The nozzle height is read on a small scale at the front of the dispenser's cover. The scale is a strip 11 x 92 mm and 1 mm thick, and it needs a backing that holds it flat.

The cover's front slopes. Measured down the slope from its upper edge, it is flat to 73 mm and then curves away behind. The scale has to run from 8 to 100 mm, so its lower part has nothing behind it. To either side of the scale's middle line, 14 mm are free before the next opening.

A finger may push the lower end with 5 N. The backing should also frame the scale in a colour that stands out from the cream cover. It sits indoors and is wiped with mild cleaners. Quantity: 300 a year.

A flat strip does the whole job. It is laser-cut from coloured acrylic sheet, so the colour goes right through and there is no paint to wear off.

It measures 18 x 98 mm. That frames the scale by 3.5 mm at the sides and 3 mm at the ends, and stays inside the 28 mm of free width. It starts 5 mm down the slope, so about 68 mm lie on the cover and 30 mm stand free.

The free end sets the thickness. At 2 mm, a push of 5 N at the tip gives 5 x 30 / 12 mm³ = 12.5 MPa and a little over 1 mm of bend, from which acrylic springs back. The corners are rounded by 1 mm. It has no holes: tape over the upper 68 mm holds it, and the scale is taped on top.

CAD program (build123d, mm):

```python
"""Scale holder.

The origin is the middle of its back, 54 down the slope from the cover's upper edge; y points up the slope and z out of the cover.
"""

from build123d import *

Z = Vector(0, 0, 1)


def about(middle, size):
    return middle - size / 2, middle + size / 2


def span(pair):
    return abs(pair[1] - pair[0])


def mid(pair):
    return (pair[0] + pair[1]) / 2


scale_w = 18
scale_run = (5, 103)


def FLAT(z):
    """Sketch plane with x and y."""
    return Plane.XY.offset(z)


def polygon(points):
    """A face through points (u, v) or (u, v, corner radius)."""
    flat = [p[:2] for p in points]
    if sum(a[0] * b[1] - a[1] * b[0] for a, b in zip(flat, flat[1:] + flat[:1])) < 0:
        flat.reverse()
    face = Face(Wire.make_polygon(flat))
    for u, v, r in [p for p in points if len(p) > 2 and p[2]]:
        face = face.fillet_2d(r, [face.vertices().sort_by_distance((u, v, 0))[0]])
    return face


def oblong(u, v, r=0):
    """A rectangle over two spans; a radius of half its width makes a slot or a circle."""
    u, v = sorted(u), sorted(v)
    narrow, long = sorted((span(u), span(v)))
    if r < narrow / 2 - 1e-6:
        return polygon([(u[0], v[0], r), (u[1], v[0], r), (u[1], v[1], r), (u[0], v[1], r)])
    r, a = narrow / 2, (long - narrow) / 2
    if a < 1e-6:
        rim = Wire.make_circle(r)
    else:
        rim = Wire([Edge.make_line((-a, -r), (a, -r)), Edge.make_three_point_arc((a, -r), (a + r, 0), (a, r)),
                    Edge.make_line((a, r), (-a, r)), Edge.make_three_point_arc((-a, r), (-a - r, 0), (-a, -r))])
    return Pos(mid(u), mid(v)) * Rot(0, 0, 90 * (span(v) > span(u))) * Face(rim)


def block(x, y, z, r=0, mode=Mode.ADD):
    """A box over three spans, with its upright edges rounded."""
    extrude(FLAT(min(z)) * oblong(x, y, r), span(z), dir=Z, mode=mode)


with BuildPart() as part:
    block(about(0, scale_w), about(0, span(scale_run)), (0, 2), 1)

result = part.part
```
